The tail of a toy dinosaur wags, and unplugs for packing. Its stiff root is split upright along the middle; this is the right half.

Datum: rearward from the tail's upright pivot, and upward from the underside of the blade that carries it.
- Blade: 4 mm thick, 9 mm high, from a shoulder at 8.5 mm to its end at 30 mm.
- Release button: a plate 2.6 mm thick along the tail and 9 mm wide, at 21.3 mm. It reaches from 5 mm below the datum to 11.5 mm above, and a stem 5 mm wide goes on down through the tail's underside. It rises 2.4 mm when pressed from below. A spring 4 mm across sits on it, from 11.5 to 17.5 mm up.
- Soft tip: an oval spigot 21.6 × 13.6 mm and 10 mm long, with a 3.1 mm cross hole 3.5 mm from the seam. The seam's centre is at 54 mm, 12 mm up. The tail rises 14 degrees there, and the spigot's axis 17.
- The front end swings 14 degrees each way in an opening about 30 × 30 mm, 11 mm behind the pivot.
- A child pulls the tail with 30 N.
- 60,000 a year; the halves must come apart for repair.

Splitting the root upright lets each half mould sideways, with the pockets for blade, button and spring open at the parting. PVC in a 2.8 mm skin takes the knocks, and scutes and scales come from the mould.

Inside, 1.5 mm ribs do the work. Two hold the blade above and below in a gap of 9.3 mm. Two more make a 2.9 mm slot for the button, so a pull on the tail passes straight from these ribs into the button. The spring lies in a half-round pocket above.

At the rear a 2.8 mm peg enters the tip's cross hole and keeps the spigot in.

This half takes the heads of two 2.3 mm tapping screws in deep wells, one near the front and one behind the button. Each screw hole starts with a shallow nest that locates the other half. The front end is about 26 mm high and 20 mm wide where it passes the opening, which leaves room to swing.

The model, in FreeCAD:

```python
"""Right tail, lying on its parting: X runs rearward, Y down and Z outward.

The tail's pivot is at X = 186, and the underside of the blade at Y = -118. All is drawn with Y up, and mirrored at the end;
the y and z of the tables are X and Y before that."""

import FreeCAD as App
import Part
from FreeCAD import Vector
from math import copysign, cos, dist, exp, hypot, pi, radians, sin, sqrt, tan

WALL = 2.8  # of the skins
RIB = 1.5
DRAFT, SEAT_DRAFT = 0.7, 0.6  # of posts and ribs, and of faces that locate or run
SKIN_DRAFT = 2.5  # of the skins at their rims
SCALE = 0.3  # height of a scale over a third of its length; the finest grain is left to the mould's etching
CLEAR = 2.5
WELL = 5
SPIGOT = 3.9
NEST, SEAT = 1.2, 3  # length of a boss's spigot; the head's distance from the parting
SCUTE = 7.5  # from one scute to the next, along back and tail
TAIL_SPINE = [(-2, 190, 121, 0), (0, 192, 121, 0), (20, 212, 124, 10), (49, 240, 130, 14), (78, 268, 138, 19), (101, 290, 146, 30),
              (116, 301, 157, 60), (132, 306, 172, 73), (150, 311, 189, 75)]  # length along it, y, z, its rise
TAIL = [(-2, -11, 11, 0, 8, 2.2, 2.1), (5, -13, 13, 0, 10, 2.2, 2.1), (16, -16, 16, 0, 13, 2.2, 2), (49, -14, 14, 0, 10, 2.2, 1.9),
        (78, -12, 12, 0, 7, 2.2, 1.9), (101, -10, 10, 0, 4.5, 2.2, 2), (116, -6, 6, 0, 3.8, 2, 2), (132, -4, 4, 0, 3, 2, 2), (150, -2, 2, 0, 1.8, 2, 2)]
TAIL_SEAM = 49
SPIGOT_PEG = 3.5
TIP_CORE_RISE = 3
TAIL_SCREWS = [(200, 114), (222, 126)]
BLADE_HALF, BLADE_Z, BLADE_END, BLADE_STOP = 2, (118, 127), 216, 194.5
BUTTON_Y = 207.3
BUTTON_THICK = 2.6
BUTTON_TRAVEL = 2.4
SPRING_Z = (129.5, 135.5)
SPRING_D = 4


def turned(point, angle):
    c, s = cos(radians(angle)), sin(radians(angle))
    return point[0] * c - point[1] * s, point[0] * s + point[1] * c


def plus(a, b):
    return a[0] + b[0], a[1] + b[1]


def about(middle, size):
    return middle - size / 2, middle + size / 2


def wider(span, more):
    return span[0] - more, span[1] + more


def post(at, d, z0, z1, draft=DRAFT):
    """A round post or hole along Z, d across at z0, that widens toward z1 by the draft."""
    base, way, high = Vector(*at, z0), Vector(0, 0, z1 - z0), abs(z1 - z0)
    if draft:
        return Part.makeCone(d / 2, d / 2 + high * tan(radians(draft)), high, base, way)
    return Part.makeCylinder(d / 2, high, base, way)


def slab(xs, ys, z0, z1, draft=DRAFT):
    """A rib, block or pocket along Z that spans xs and ys at z0, and widens toward z1 by the draft."""
    def corners(xs, ys, z):
        return Part.makePolygon([Vector(xs[0], ys[0], z), Vector(xs[1], ys[0], z), Vector(xs[1], ys[1], z),
                                 Vector(xs[0], ys[1], z), Vector(xs[0], ys[0], z)])
    grow = abs(z1 - z0) * tan(radians(draft))
    return Part.makeLoft([corners(xs, ys, z0), corners(wider(xs, grow), wider(ys, grow), z1)], True, True)


def head_holes(at):
    """The nest for the other boss's spigot and the screw's clearance hole."""
    return [post(at, SPIGOT + 0.15, 0, NEST + 0.2, 0), post(at, CLEAR, 0, SEAT, 0)]


def head_tube(at, z=0):
    return post(at, WELL + 2.6, z, z + 40)


def head_well(at):
    return post(at, WELL, SEAT, 45)


def interval(places, s):
    """The index of the step in places that holds s."""
    return min(sum(p <= s for p in places), len(places) - 1) - 1


def curve(rows):
    """A function that runs smoothly through the rows, by their first column, and never overshoots them."""
    places = [r[0] for r in rows]
    rates = [[(v - u) / (b[0] - a[0]) for u, v in zip(a, b)] for a, b in zip(rows, rows[1:])]
    slopes = [rates[0], *([2 * p * q / (p + q) if p * q > 0 else 0 for p, q in zip(a, b)] for a, b in zip(rates, rates[1:])), rates[-1]]

    def at(s):
        s = min(max(s, places[0]), places[-1])
        k = interval(places, s)
        h = places[k + 1] - places[k]
        t = (s - places[k]) / h
        row = [(1 + 2 * t) * (1 - t) ** 2 * a + t * (1 - t) ** 2 * h * p + t * t * (3 - 2 * t) * b + t * t * (t - 1) * h * q
               for a, b, p, q in zip(rows[k], rows[k + 1], slopes[k], slopes[k + 1])]
        return row[1:]
    return at


def spaced(points, count, gap=dist):
    """So many points at even steps along a fine polyline."""
    run, out = [0], []
    for a, b in zip(points, points[1:]):
        run.append(run[-1] + gap(a, b))
    for k in range(count):
        s = run[-1] * k / (count - 1)
        i = interval(run, s)
        t = (s - run[i]) / (run[i + 1] - run[i])
        out.append([u + t * (v - u) for u, v in zip(points[i], points[i + 1])])
    return out


def fine_rows(rows, span, wall=0):
    """The rows at fine steps within span, drawn in by the wall."""
    first, last, shape, step = rows[0][0], rows[-1][0], curve(rows), 0.1
    count = round((last - first) / step)
    fine = [(first + k * step, *shape(first + k * step)) for k in range(count + 1)]
    if wall:
        reach = int(wall / step * 0.999)
        ball = [(j, sqrt(wall ** 2 - (j * step) ** 2)) for j in range(-reach, reach + 1)]
        inner = []
        for k, r in enumerate(fine):
            near = [(min(max(k + j, 0), count), d) for j, d in ball]
            inner.append((r[0], max(fine[i][1] + d for i, d in near), min(fine[i][2] - d for i, d in near), r[3],
                          min(fine[i][4] - d for i, d in near), *r[5:]))
        fine = inner
    lo, hi = wider(span, step / 2)
    return [r for r in fine if min(r[3] - r[1], r[2] - r[3], r[4]) > 0.7 and lo < r[0] < hi]


def arch(row, lean, count):
    """Points (across, up) of one section. Its sides lean in by the draft."""
    _, lo, hi, crest, high, *full = row
    sides = []
    for edge, n, slope in zip((lo, hi), full, lean):
        half = abs(edge - crest)
        slope = min(slope, 0.3 * half / high)
        turns = [k * pi / 120 for k in range(61)]
        bow = [((half - slope * high * sin(t) ** (2 / n)) * abs(cos(t)) ** (2 / n), high * sin(t) ** (2 / n)) for t in turns]
        sides.append([(crest + copysign(w, edge - crest), h) for w, h in bow])
    return spaced(sides[0] + sides[1][-2::-1], count)


def skin(rows, place, span, wall=0, count=19, swell=None, scales=0):
    """A smooth solid through rows, on one side of its parting; with wall, the room inside it.

    place(along, across, up) gives a point in the piece. swell(along, across) and the scales raise the skin along the mould's
    pull only, so they make no undercut."""
    fine = fine_rows(rows, span, wall)
    girths = [(r[2] - r[1]) * 0.75 + r[4] * 1.4 for r in fine]
    fine = [(*r, max(g, 0.6 * max(girths)) / count) for r, g in zip(fine, girths)]  # the last column: the step between points

    def crest(r):
        return place(r[0], (r[3] + r[2]) / 2, r[4])

    def gap(a, b):
        return hypot((crest(b) - crest(a)).Length, max(abs(b[k] - a[k]) for k in (1, 2)) * 0.6) / a[-1]

    sixes = max(round(sum(gap(a, b) for a, b in zip(fine, fine[1:])) / 6), 2)
    stations, wires = spaced(fine, 6 * sixes + 2, gap), []  # with this count the loft stays cubic
    for i, (*row, _) in enumerate(stations):
        before, after = stations[max(i - 1, 0)], stations[min(i + 1, len(stations) - 1)]
        ahead = place(after[0], row[2], 0) - place(before[0], row[2], 0)
        step = ahead.Length / 2
        lean = [tan(radians(SKIN_DRAFT)) * min(hypot(1, (after[k] - before[k]) / 2 / step), 4) for k in (1, 2)]
        bare, points = arch(row, lean, count), []
        size = scales * SCALE * min(step, dist(bare[0], bare[1])) * (5 < i < len(stations) - 6)
        end_draft = ahead * (tan(radians(1)) * ((i == 0) - (i == len(stations) - 1)) / ahead.Length)
        for j, (a, h) in enumerate(bare):
            brick = ((i + 2 * (j // 3)) % 3 > 0 and j % 3 > 0) - 0.5
            h += (size * brick + (swell(row[0], a) if swell else 0)) * min(max(h - 0.8, 0) / 3, 1)
            points.append(place(row[0], a, h) + end_draft * h)
        bow = Part.BSplineCurve()
        bow.interpolate(Points=points, Parameters=[float(k) for k in range(count)])
        wires.append(Part.Wire([bow.toShape(), Part.LineSegment(points[-1], points[0]).toShape()]))
    solid = Part.makeLoft(wires, True, False, False, 8)
    # a truly flat face on the parting
    rim, *others = sorted(solid.Faces, key=lambda f: f.CenterOfMass.z)
    flat = Part.Face(rim.OuterWire)
    if flat.normalAt(0, 0).z > 0:
        flat.reverse()
    return Part.Solid(Part.Shell([flat, *others]))


tail_spine, tail_size = curve(TAIL_SPINE), curve(TAIL)
TAIL_ROOT = BLADE_STOP + 0.2 - TAIL_SPINE[1][1]  # length along the spine at which the tail begins
BUTTON_Z = (BLADE_Z[0] - BUTTON_TRAVEL - 2.6, SPRING_Z[0])  # its frame


def on_tail(along, across, x):
    y, z, rise = tail_spine(along)
    return Vector(*plus((y, z), turned((0, across), rise)), x)


def scute(along):
    """From 0 to 1 and back with each scute; they fade out at the root and toward the tip."""
    return sin(pi * along / SCUTE) ** 2 * exp(-((along - 62) / 52) ** 12)


def tail_rings(along, across):
    return 0.7 * scute(along) - 0.35 + (0.5 + 0.7 * scute(along)) * exp(-((across - 0.72 * tail_size(along)[1]) / 2) ** 2)


SERRATED_TAIL = [(s, tail_size(s)[0], tail_size(s)[1] + 0.7 * scute(s), *tail_size(s)[2:]) for s in range(TAIL[0][0], TAIL[-1][0] + 1)]
*SEAM_AT, SEAM_RISE = tail_spine(TAIL_SEAM)
TAIL_PEG = plus(SEAM_AT, turned((-SPIGOT_PEG, 0), SEAM_RISE + TIP_CORE_RISE))  # on the line of the soft tip's hollow


def tail_outer():
    outer = skin(SERRATED_TAIL, on_tail, (TAIL_ROOT + 0.1, TAIL_SEAM - 0.1), count=34, swell=tail_rings, scales=1)
    return outer.cut([head_well(at) for at in TAIL_SCREWS])


def tail_room():
    slot, (low, high) = about(BUTTON_Y, BUTTON_THICK + 0.3), wider(BLADE_Z, 0.15)
    run = (BLADE_STOP - 2, BLADE_END)
    room = skin(TAIL, on_tail, (TAIL_ROOT - 1, TAIL_SEAM + 1), wall=WALL)
    room = room.cut([
        slab(run, (low - RIB, low), -1, 20, SEAT_DRAFT),
        slab(run, (high, high + RIB), -1, 20, SEAT_DRAFT),
        slab(wider(slot, RIB), (100, 145), -1, 20, SEAT_DRAFT),
        *(slab(about(y, RIB), (low - 1, high + 1), -1, 20) for y in (BLADE_STOP + 2, BLADE_END - 1.5)),
        *(head_tube(at, -1) for at in TAIL_SCREWS),
        post(TAIL_PEG, 2.8, 1, 20, SEAT_DRAFT),
    ])
    room = room.fuse([
        slab(wider(run, 1), (low, high), BLADE_HALF + 0.15, -1, 0),
        slab(slot, (BUTTON_Z[0] - 0.05, BUTTON_Z[1] + BUTTON_TRAVEL), 4.7, -1, SEAT_DRAFT),
        slab(wider(slot, -0.1), (low + 0.5, high - 0.5), 9, 4),
        slab(slot, (100, BUTTON_Z[0]), 2.65, -1, 0),
        Part.makeCylinder(SPRING_D / 2 + 0.2, SPRING_Z[1] - SPRING_Z[0], Vector(BUTTON_Y, SPRING_Z[0], 0), Vector(0, 1, 0)),
    ])
    return room.fuse([hole for at in TAIL_SCREWS for hole in head_holes(at)])


part = tail_outer().cut(tail_room()).removeSplitter()

result = part.mirror(Vector(0, 0, 0), Vector(0, 1, 0))
Part.show(result)
```
